- Lever by which a gloved hand latches an oven's door with a quarter turn. 1,200 a year.
- Turning it takes about 1.1 N m; the hand should need no more than 20 N. Allow for a careless 50 N at the end.
- A steel core is given and carries the load to the latch. Datum: the door's face and the turning axis, with the lever pointing down.
- The core's strip is 15 mm wide and lies 30 to 33 mm from the door. It runs from 7.5 mm above the axis to 110 mm below.
- A Ø12.5 spindle leads from the strip back to a washer that ends 2 mm from the door. Its rivet head, Ø10 × 1, stands on the strip's front.
- The steel must not be felt in the hand. Gloved fingers need 22 mm behind the grip.
- The door's window nearby reaches 65 to 80 °C (estimate). Surfaces are wiped with alcohol.

The steel core takes the load, so the handle's work is to fit the hand and stay on the steel. I mould it straight over the core in glass-filled nylon, which stands 80 °C. How it takes the alcohol is to be tested.

The lever is 123 mm long overall. A hand round the middle of the grip, about 62 mm from the axis, needs 1,100 / 62 = 18 N, just within the 20 N allowed. Fingers at the very end, 108 mm out, need 1,100 / 108 = 10 N.

The grip is 20.5 mm wide and 9 mm thick, with 3 mm of plastic in front of the strip and behind it. Its back is 27 mm from the door, which leaves room for gloved fingers. The end is thickened, 1.5 mm in front and 3 mm behind, so that a glove doesn't slip off.

A solid boss round the spindle would be thick at its corners and sink as it cools. I hollow it from the door's side and leave walls of about 2 to 3 mm.

The flanks have 1° of draft. Two Ø4 holes behind the grip are left by the pins that hold the core in the mould.

The part in build123d (millimetres):

```python
"""Handle. Lever moulded over spindle and core; the origin is on its axis, at the handle's face toward the door, 2 mm in front of the door's own face."""

import math
from build123d import *

DOOR_Y = -48
HANDLE_W, HANDLE_L, HANDLE_OUT, HANDLE_BOSS, GRIP_T, BEAD = 20.5, 123, 34, 21, 9, (7, 1.5)
CORE_STRIP, CORE_STRIP_T, CORE_PINS, BOSS_HOLLOW = (15, 117.5), 3, (-55, -98), (15.5, 16)
SPINDLE_D, SPINDLE_SQUARE, SPINDLE_CORNERS, SPINDLE_SHANK, SPINDLE_TAIL = 10, 7, 9.6, 12.5, 10
RIVET_HEAD = (10, 1)
THRUST_WASHER = (10.5, 20, 2)
HANDLE_Y, HANDLE_PARTING = DOOR_Y - THRUST_WASHER[2], HANDLE_OUT - 1.5
CORE_STRIP_Z = HANDLE_OUT - (GRIP_T + CORE_STRIP_T) / 2
HOOK_Y = -25
HOOK_T = 5
HOOK_SEAT = HANDLE_Y - HOOK_Y
SQUARES = [(HOOK_SEAT - HOOK_T + 0.3, HOOK_SEAT), (CORE_STRIP_Z, CORE_STRIP_Z + CORE_STRIP_T)]
DRAFT = 1
ROOT_R = 0.6
G14 = 13.157
RELIEF = {4: (3, 1.2), 6: (4.6, 1.8), G14: (11.2, 2.5)}  # root and width
STANDING = (Align.CENTER, Align.CENTER, Align.MIN)


def half_section(*points):
    """Radius and height of a round piece's corners, to revolve about z."""
    with BuildSketch(Plane.XZ) as half:
        Polygon(*points, align=None)
    return half.sketch


def relief(d, shoulder, toward):
    """Corners of the groove in which a thread ends, from below; the thread lies on that side of its shoulder."""
    root, width = RELIEF[d]
    return [(root / 2, shoulder), (root / 2, shoulder + toward * width), (d / 2, shoulder + toward * width)][::toward]


def handle_insert():
    """Spindle and core as riveted, when the square has swelled to fill its hole."""
    with BuildPart() as insert:
        add(make_latch_spindle())
        with Locations((0, 0, CORE_STRIP_Z)):
            add(make_handle_core())
            Box(SPINDLE_SQUARE + 1, SPINDLE_SQUARE + 1, CORE_STRIP_T, align=STANDING)
    return insert.part


def make_handle_core():
    """Steel in the grip, riveted on the spindle's square"""
    with BuildPart() as core:
        with BuildSketch():
            with Locations((0, CORE_STRIP[0] / 2)):
                RectangleRounded(*CORE_STRIP, 2, align=(Align.CENTER, Align.MAX))
            Rectangle(SPINDLE_SQUARE + 0.1, SPINDLE_SQUARE + 0.1, mode=Mode.SUBTRACT)
        extrude(amount=CORE_STRIP_T)
    return core.part


def make_latch_spindle(head=RIVET_HEAD):
    """Square at both ends, for hook and core, and riveted over the core; its shoulder bears on the thrust washer"""
    r, corner, shank, tip = SPINDLE_D / 2 - 0.025, SPINDLE_CORNERS / 2, SPINDLE_SHANK / 2, HOOK_SEAT - HOOK_T - SPINDLE_TAIL
    (tail, seat), (neck, nose) = SQUARES
    with BuildPart() as spindle:
        revolve(half_section((0, tip), (2.3, tip), (3, tip + 0.7), *relief(6, tail, -1), (corner, tail), (corner, seat), (r, seat + 0.5), (r, 0),
                             (shank, 0), (shank, neck), (corner, neck), (corner, nose), (0, nose)), Axis.Z)
        for start, stop in SQUARES:
            with BuildSketch(Plane.XY.offset(start)):
                Circle(SPINDLE_D)
                Rectangle(SPINDLE_SQUARE, SPINDLE_SQUARE, mode=Mode.SUBTRACT)
            extrude(amount=stop - start, mode=Mode.SUBTRACT)
        with Locations((0, 0, nose)):
            Cylinder(head[0] / 2, head[1], align=STANDING)
    return spindle.part


top, end, under = HANDLE_BOSS / 2, HANDLE_BOSS / 2 - HANDLE_L, HANDLE_OUT - GRIP_T
parting, lean = HANDLE_PARTING, HANDLE_PARTING * math.tan(math.radians(DRAFT))
with BuildPart() as handle:
    with BuildSketch(Plane.YZ) as side:
        Polygon((top - lean, 0), (top, parting), (top - 1.5, HANDLE_OUT), (end + BEAD[0] + BEAD[1], HANDLE_OUT), (end + BEAD[0], HANDLE_OUT + BEAD[1]),
                (end + 2, HANDLE_OUT + BEAD[1]), (end, parting), (end + 0.5, under - 3), (end + BEAD[0] - 2, under - 3), (end + BEAD[0], under),
                (-top, under), (lean - top, 0), align=None)
        fillet(side.vertices().sort_by_distance((-top, under))[0], 2)
        fillet([side.vertices().sort_by_distance(at)[0] for at in ((end + BEAD[0], under), (end + sum(BEAD), HANDLE_OUT))], 1)
    extrude(amount=HANDLE_W / 2, both=True)
    with BuildSketch(Plane.XZ):  # draft on the flanks, and broken front edges
        Polygon((0, 0), (HANDLE_W / 2 - lean, 0), (HANDLE_W / 2, parting), (HANDLE_W / 2 - 2, HANDLE_OUT + BEAD[1]), (0, HANDLE_OUT + BEAD[1]), align=None)
        mirror(about=Plane.YZ)
    extrude(amount=HANDLE_L, both=True, mode=Mode.INTERSECT)
    with BuildSketch():  # the boss is hollow toward the door
        RectangleRounded(*BOSS_HOLLOW, 1.2)
    extrude(amount=under, taper=DRAFT, mode=Mode.SUBTRACT)
    fillet(handle.edges(Select.LAST).group_by(Axis.Z)[-1], ROOT_R)
    with BuildSketch(Plane.XY.offset(under - 3)):  # so is the bead
        with Locations((0, end + 3.3)):
            SlotOverall(BOSS_HOLLOW[0] - 1, 2)
    extrude(amount=3.5, taper=2 * DRAFT, mode=Mode.SUBTRACT)
    fillet(handle.edges(Select.LAST).group_by(Axis.Z)[-1], ROOT_R)
    with Locations(*[(0, y, under) for y in CORE_PINS]):  # left by the pins that carry the core in the mould
        Cone(2, 1.9, CORE_STRIP_Z - under, align=STANDING, mode=Mode.SUBTRACT)
    add(handle_insert(), mode=Mode.SUBTRACT)

result = handle.part
```
